A drone's landing gear is built from carbon tubes 18 mm across, and at ten places one tube ends square against another that runs through. The ending tube starts 21 mm from the through tube's axis and may stay in the joint for good, while the through tube must slide and turn for alignment and come out for repair. A landing at three times the aircraft's weight puts 166 N along the ending tube; the joint lives in dust and on rough ground, should stay small and light, and is needed 1,500 times a year.

The two tubes need different grips. The ending tube stays for good, so I bond it into a stem 23 mm deep: 166 N on about 1,300 mm² of adhesive is 0.13 MPa. The through tube is clamped, so that it can be set and replaced. At two of the ten places, though, the through tube's own ends are bonded into two more of these tees. There the tee still slides and turns on it, but the tube comes out only once it is sawn through beside the tee. Its ends stay bonded in the two outer tees, so the new tube needs two new ones, and it must pass through the middle tee before its ends are bonded.

Both seats are 18.1 mm in a body 22 mm across, which leaves walls just under 2 mm. The ring is 22 mm long.

One M3 screw closes the ring alone. For that, a 2.5 mm cut rises from the bore to 17.5 mm, then turns out through one side and frees a jaw. About 2 mm of metal stays between cut and stem seat, so tightening doesn't squeeze the bonded tube. The screw crosses the cut 12.5 mm from the axis, clear in the jaw and tapped in the solid side.

It is milled from 6061-T6, since seats at right angles and the bent cut all suit an end mill.

The model, in build123d:

```python
"""Tee. The through tube lies along y, the stem along z; the stem's tube is bonded in, and the screw closes the ring alone."""

from build123d import *

TUBE_PLAY = 0.1
LEAD_IN = 0.5
M3 = 3
M3_CLEAR = 3.4
LEG_D = 18
TEE_D, TEE_SEAT, TEE_END, TEE_SCREW_Z = 22, 21, 44, 12.5
TEE_SLIT, TEE_SLIT_Z = 2.5, 17.5
LOW = (Align.CENTER, Align.CENTER, Align.MIN)


def half_section(points):
    with BuildSketch(Plane.XZ) as s:
        Polygon(*points, align=None)
    return s.sketch


def seat(d, depth, plane):
    """A tube's seat with its lead-in, sunk along the plane's normal."""
    r = (d + TUBE_PLAY) / 2
    with BuildPart() as hole:
        revolve(half_section([(0, 0), (r + LEAD_IN, 0), (r, LEAD_IN), (r, depth), (0, depth)]), Axis.Z)
    return plane.location * hole.part


def pinch_holes(places, width):
    """Clear on the -y side of the slit, tapped on the other."""
    with BuildPart() as holes:
        with BuildSketch(Plane.XZ):
            with Locations(*places):
                Circle(M3_CLEAR / 2)
        extrude(amount=width / 2)
        with BuildSketch(Plane.XZ):
            with Locations(*places):
                Circle(M3 / 2)
        extrude(amount=-width / 2)
    return holes.part


with BuildPart() as p:
    with BuildSketch(Plane.XZ):
        Circle(TEE_D / 2)
        Rectangle(TEE_D, TEE_SEAT, align=(Align.CENTER, Align.MIN))
    extrude(amount=TEE_D / 2, both=True)
    with Locations((0, 0, TEE_SEAT)):
        Cylinder(TEE_D / 2, TEE_END - TEE_SEAT, align=LOW)
    for way in (1, -1):
        add(seat(LEG_D, TEE_D / 2, Plane((0, way * TEE_D / 2, 0), x_dir=(0, 0, 1), z_dir=(0, -way, 0))), mode=Mode.SUBTRACT)
    add(seat(LEG_D, TEE_END - TEE_SEAT, Plane((0, 0, TEE_END), z_dir=(0, 0, -1))), mode=Mode.SUBTRACT)
    with BuildSketch(Plane.XZ):
        for end in ((0, 0), (TEE_D, TEE_SLIT_Z)):
            SlotCenterPoint((end[0] / 2, (end[1] + TEE_SLIT_Z) / 2), end, TEE_SLIT)
    extrude(amount=TEE_D / 2, both=True, mode=Mode.SUBTRACT)
    add(Rotation(0, 0, 90) * pinch_holes([(0, TEE_SCREW_Z)], TEE_D), mode=Mode.SUBTRACT)

result = p.part
```
